- Flange that joins a servo's output shaft to a machine arm; 600 a year.
- Datum: the shaft's shoulder, z = 0.
- Shaft: an 11.97 mm square from z = 0 to 16.8, corners turned to Ø14.6, with a 0.5 mm blend at its root. Above it a round tip of 11.9 mm has a circlip groove whose lower edge is at z = 17.05.
- Arm: 24 mm centre hole, eight M3 screws on a 33 mm circle.
- Housing below: a boss of Ø32 on the shaft's axis and one of Ø12.8 at 24.3 mm, both with tops at z = −0.3.
- Load: 39 N·m peak in both directions, with 1,000 N sideways at the arm's face. The arm must not rattle on the shaft.
- Splashes and dust.

Torque reversing on a square wears a soft hub loose, so I take 7075-T6. With 16 mm of contact and pressure rising to the corners, the peak is 39,000 / (4 × 16 × 4.18² / 3) = 105 MPa.

The horn is turned from bar and the square broached right through its 17 mm height. A 0.5 mm chamfer at the lower mouth clears the blend on the shaft. M5 and M4 set screws, 90° apart, press on two flats and take up the 0.03 mm play.

The disc is 46 mm across and 5 mm thick, all of it thread for the arm's M3 screws. At peak the torque puts 39 / (8 × 0.0165) = 295 N across each and the side load 1,000 / 8 = 125 N; where the two line up, a screw carries 420 N. A skirt of Ø30 lifts the disc 3 mm, so that screw ends have room over both bosses. The 22 mm hub centres loosely in the arm and holds the set screws.

The model, in build123d:

```python
"""Horn."""

import math
from build123d import *

LEAD_IN = 0.3


def polar(centre, radius, angle):
    return centre[0] + radius * math.cos(math.radians(angle)), centre[1] + radius * math.sin(math.radians(angle))


HUB_R = 0.6
SKIRT_D, SKIRT_H, DISC_D, DISC_H, HUB_D, HUB_H, HORN_CHAMFER, RIM_CHAMFER = 30, 3, 46, 5, 22, 9, 0.5, 0.8
HORN_H = SKIRT_H + DISC_H + HUB_H
HORN_HOLES, HORN_CIRCLE, HORN_THREAD = 8, 33, 3
SET_SCREW_H = 12.3
SET_SCREWS = {"Large": (5, -90), "Small": (4, 180)}  # thread, and angle on the horn; each bears on a flat
SQUARE = 12
SQUARE_HOLE_D = 14.8


def outward(angle):
    return (*polar((0, 0), 1, angle), 0)


def half_section(points):
    """A face to revolve about z, from (radius, height) corners."""
    with BuildSketch(Plane.XZ) as section:
        with BuildLine():
            Polyline(*points, close=True)
        make_face()
    return section.sketch


def bore(z, way, steps, mouth=LEAD_IN, point=False):
    """The section of a stepped hole that starts at height z and goes up (1) or down (-1). steps: diameter, depth of its end."""
    radius = steps[0][0] / 2
    points, depth = [(0, 0), (radius + mouth, 0)], mouth
    for d, end in steps:
        points += [(d / 2, depth), (d / 2, end)]
        depth = end
    points.append((0, depth + point * steps[-1][0] / 2 / math.tan(math.radians(70))))
    return half_section([(r, z + way * h) for r, h in dict.fromkeys(points)])


def cut_bores(places, section):
    """Takes a revolved hole out of the part in hand at each place."""
    hole = revolve(section, Axis.Z, mode=Mode.PRIVATE)
    with Locations(*places):
        add(hole, mode=Mode.SUBTRACT)


def circles(part, d, z):
    return [edge for edge in part.edges().filter_by(GeomType.CIRCLE) if abs(edge.radius - d / 2) + abs(edge.center().Z - z) < 0.01]


HORN_PROFILE = [(SKIRT_D / 2 - LEAD_IN, 0), (SKIRT_D / 2, LEAD_IN), (SKIRT_D / 2, SKIRT_H), (DISC_D / 2 - HORN_CHAMFER, SKIRT_H),
                (DISC_D / 2, SKIRT_H + HORN_CHAMFER), (DISC_D / 2, SKIRT_H + DISC_H - RIM_CHAMFER), (DISC_D / 2 - RIM_CHAMFER, SKIRT_H + DISC_H),
                (HUB_D / 2, SKIRT_H + DISC_H), (HUB_D / 2, HORN_H - HORN_CHAMFER), (HUB_D / 2 - HORN_CHAMFER, HORN_H)]


def square_hole():
    """The horn's broached square, with its corners cut off"""
    with BuildSketch() as hole:
        Rectangle(SQUARE, SQUARE)
        Rectangle(SQUARE_HOLE_D, SQUARE_HOLE_D, rotation=45, mode=Mode.INTERSECT)
    return hole.sketch


with BuildPart() as horn:
    revolve(half_section([(0, 0), *HORN_PROFILE, (0, HORN_H)]), Axis.Z)
    fillet(circles(horn, HUB_D, SKIRT_H + DISC_H), HUB_R)
    extrude(square_hole(), amount=HORN_H, mode=Mode.SUBTRACT)
    chamfer(horn.faces().sort_by(Axis.Z)[0].inner_wires()[0].edges(), HORN_CHAMFER)
    cut_bores(PolarLocations(HORN_CIRCLE / 2, HORN_HOLES).locations, bore(SKIRT_H + DISC_H, -1, [(HORN_THREAD, DISC_H)]))
    for thread, angle in SET_SCREWS.values():
        cut_bores([Plane((0, 0, SET_SCREW_H), z_dir=outward(angle)).location], bore(HUB_D / 2, -1, [(thread, HUB_D / 2)]))

result = horn.part
```
